One side of a robot's tilting wrist turns on this hollow journal, and a fast shaft runs through it. Distances count outward from the wrist centre along the tilt axis.

- Wrist body: Ø48 bore with its mouth at 42, four M4 threads on Ø58 at 45°, in a Ø68 recess that ends at 48. Grease behind the bore must stay in.
- Fork: a 35 × 47 × 7 ball bearing at 54 to 61, its inner ring pressed on the journal. The fork's cheek begins at 51 outside Ø68, the bearing's fixed cap at 53 outside Ø47, and the cap's lip at 61.5 outside Ø43.
- Shaft: two 12 × 24 × 6 ball bearings at 32 to 38 and 50 to 56, outer rings sliding, and a 15 × 24 × 7 lip seal at 57 to 64. A pulley turns from 66 on.

The radial load is up to 400 N. 300 a year.

Three sets of diameters must run true to one axis: the spigot in the body, the journal and the shaft's bearing seats. That calls for turning, here from C45 bar worked from both ends, then blackened.

Outside, a 47.96 mm spigot enters the body's bore, with a groove for an O-ring that holds the grease. A Ø66 flange, 6 mm thick, takes the four M4 screws and ends flush with the recess. A 39 mm shoulder then sets the fork bearing at 54, and the 35.01 mm journal gives its inner ring a light press.

Inside, both bearing seats are 24.01 mm, so that the outer rings slide. A 21 mm land between them, from 38 to 50, keeps the rings apart. The outer seat runs on to 64 and holds the seal. At the shoulder, 400 N gives under 2 MPa, so the bearings set the sizes.

The model, in OpenSCAD:

```openscad
// Trunnion.

$fn = 96;

FIT = 0.04;  // comes off the diameter of every spigot
K5 = 0.01;  // comes on the shaft that holds a bearing's inner ring
SLIDE = 0.01;  // the play of a bearing's other ring, g5 or H6
RING_DEPTH = 1.2;
CORNER = 0.5;  // chamfer on this part's own corners
CLEAR = 4.5;  // M4 clearance
eps = 0.01;

MITRE_BACK = 32;
BARREL_HALF = 48;
TRUNNION_Y = -42;
BEVEL_ROOM = 48;
WRIST_BEARING = [35, 47, 7];
SHAFT_BEARING = [12, 24, 6];
WRIST_BEARING_Z = 54;
SHAFT_BEARING_Z = [MITRE_BACK, 50];
SHAFT_SEAT = SHAFT_BEARING[1] + SLIDE;
JOURNAL = WRIST_BEARING[0] + K5;
TRUNNION_GROOVE = [BEVEL_ROOM - 2 * RING_DEPTH, 35, 2.1];  // diameter, start, width

module ring(pcd, count, start = 0) {
    for (k = [0 : count - 1])
        rotate([0, 0, start + 360 * k / count])
            translate([pcd / 2, 0, 0])
                children();
}

// The turned section, as (radius, z), with its square outer corners chamfered.
module half_section() {
    c = CORNER;
    seat = SHAFT_SEAT / 2;
    spigot = (BEVEL_ROOM - FIT) / 2;
    flange = 66 / 2;
    shoulder = 39 / 2;
    journal = JOURNAL / 2;
    bore = 21 / 2;
    top = 64;

    polygon([
        [seat, MITRE_BACK + c], [seat + c, MITRE_BACK],
        [spigot - c, MITRE_BACK], [spigot, MITRE_BACK + c],
        [spigot, -TRUNNION_Y],
        [flange - c, -TRUNNION_Y], [flange, -TRUNNION_Y + c],
        [flange, BARREL_HALF - c], [flange - c, BARREL_HALF],
        [shoulder, BARREL_HALF],
        [shoulder, WRIST_BEARING_Z - c], [shoulder - c, WRIST_BEARING_Z],
        [journal, WRIST_BEARING_Z],
        [journal, top - c], [journal - c, top],
        [seat + c, top], [seat, top - c],
        [seat, SHAFT_BEARING_Z[1]],
        [bore + c, SHAFT_BEARING_Z[1]], [bore, SHAFT_BEARING_Z[1] - c],
        [bore, MITRE_BACK + 6 + c], [bore + c, MITRE_BACK + 6],
        [seat, MITRE_BACK + 6]
    ]);
}

module trunnion() {
    difference() {
        rotate_extrude()
            difference() {
                half_section();
                translate([TRUNNION_GROOVE[0] / 2, TRUNNION_GROOVE[1]])
                    square([RING_DEPTH, TRUNNION_GROOVE[2]]);
            }

        // screw holes through the flange
        ring(58, 4, 45)
            translate([0, 0, -TRUNNION_Y - eps])
                cylinder(d = CLEAR, h = BARREL_HALF + TRUNNION_Y + 2 * eps);
    }
}

trunnion();
```
